A toy quadcopter sits in a soft foam hull, and this part, glued into the hull, must hold it there and let it go when a child pinches both sides with about 5 N each. Taking the centre of the quadcopter's flat underside as datum, that underside rests on the part; the foam offers a slot 10.2 mm long and 54.8 mm wide at its floor, 3 mm below the datum, and the quadcopter's wings have a window each side, 4.4 mm long, from 23 to 26.6 mm off centre, whose outer edge has its top 29.2 mm up. The quadcopter comes straight down, sometimes slightly off line, and lifting it must bring the 17 g hull along; the place is often wet, and 100,000 are needed a year.

Foam can't carry a snap, so the part is one ABS moulding: a base 3 mm thick that fills the slot and bears the quadcopter, with a sprung hook at each end. The hooks taper from 2.7 to 1.8 mm thick and from 10 to 3.6 mm wide, which spreads the bending and leaves 0.4 mm each side in the window.

Each barb stands out 1.5 mm, with its underside 29.55 mm up, about 0.3 mm above the window's edge. Freeing it takes 1.3 mm of bend. That needs about 5 N, and 5 N × 29.5 mm on a 10 × 2.7 mm root gives about 12 MPa, low for ABS.

The tips are chamfered all round to find the windows. The barbs point sideways, so the mould opens fore and aft and needs no slides.

The model, in build123d:

```python
"""Dock saddle. Two tapered hooks; their tips are chamfered all round, to find the windows in the wings.
Heights count from 10 mm below the quadcopter's underside, which lies at TRAY_Z."""

import math
from build123d import *

RIB_DRAFT = 0.6
TRAY_Z = 10
SADDLE_X, SADDLE_T, HOOK_X, HOOK_TIP_X, HOOK_Z, HOOK_TOP = 5, 3, 1.8, 1.2, 39.55, 42.8
HOOK_INNER_Y, HOOK_Y, HOOK_ROOT_Y, HOOK_TAPER_Z, HOOK_BARB = 24.6, 26.4, 27.3, 24, 1.5
SADDLE_Z = TRAY_Z - SADDLE_T


def outline(corners, plane=Plane.XY):
    """A polygon through corners (x, y, radius), drawn on a plane."""
    if sum(a[0] * b[1] - b[0] * a[1] for a, b in zip(corners, corners[1:] + corners[:1])) < 0:
        corners = corners[::-1]
    edges, ends = [], []
    for k, (x, y, r) in enumerate(corners):
        corner = Vector(x, y)
        back, ahead = ((Vector(*corners[(k + step) % len(corners)][:2]) - corner).normalized() for step in (-1, 1))
        half = math.radians(back.get_angle(ahead)) / 2
        ends.append([corner + way * (r / math.tan(half)) for way in (back, ahead)])
        crown = corner + (back + ahead).normalized() * (r / math.sin(half) - r) if r else None
        edges.append([Edge.make_three_point_arc(ends[k][0], crown, ends[k][1])] if r else [])
    for k in range(len(corners)):
        edges[k].append(Edge.make_line(ends[k][1], ends[(k + 1) % len(corners)][0]))
    return plane * Face(Wire([edge for group in edges for edge in group]))


def polygon(points, plane=Plane.XY):
    return outline([(x, y, 0) for x, y in points], plane)


def drafted(face, z0, z1, angle=RIB_DRAFT):
    """A face of the XY plane, pulled from z0 to z1 and narrowing toward z1."""
    solid = Solid.extrude_taper(face, (0, 0, abs(z1 - z0)), angle)
    return Pos(0, 0, z0) * (solid if z1 > z0 else solid.mirror(Plane.XY))


def across(points, reach=45):
    """A side view (x, z), pulled through the whole width."""
    return Pos(0, -reach) * Solid.extrude(polygon(points, Plane.XZ), (0, 2 * reach, 0))


barb_y, barb_top = HOOK_Y + HOOK_BARB, HOOK_Z + 0.55
half = [(HOOK_ROOT_Y, SADDLE_Z, 2), (HOOK_ROOT_Y, HOOK_TAPER_Z, 0), (HOOK_Y, HOOK_Z - 2, 0), (HOOK_Y, HOOK_Z, 0), (barb_y, HOOK_Z, 0), (barb_y, barb_top, 0),
        (HOOK_Y - 0.3, HOOK_TOP, 0), (HOOK_INNER_Y + 0.4, HOOK_TOP, 0), (HOOK_INNER_Y, HOOK_Z - 3, 0), (HOOK_INNER_Y, TRAY_Z, 1)]
section = outline(half + [(-y, z, r) for y, z, r in reversed(half)])
front = [(SADDLE_X, SADDLE_Z - 1), (SADDLE_X, HOOK_TAPER_Z), (HOOK_X, HOOK_Z - 3), (HOOK_X, barb_top), (HOOK_TIP_X, HOOK_TOP)]
with BuildPart() as saddle:
    add([Plane.YZ * drafted(section, 0, side * SADDLE_X) for side in (-1, 1)])
    add(across(front + [(-x, z) for x, z in reversed(front)]), mode=Mode.INTERSECT)

result = saddle.part
```
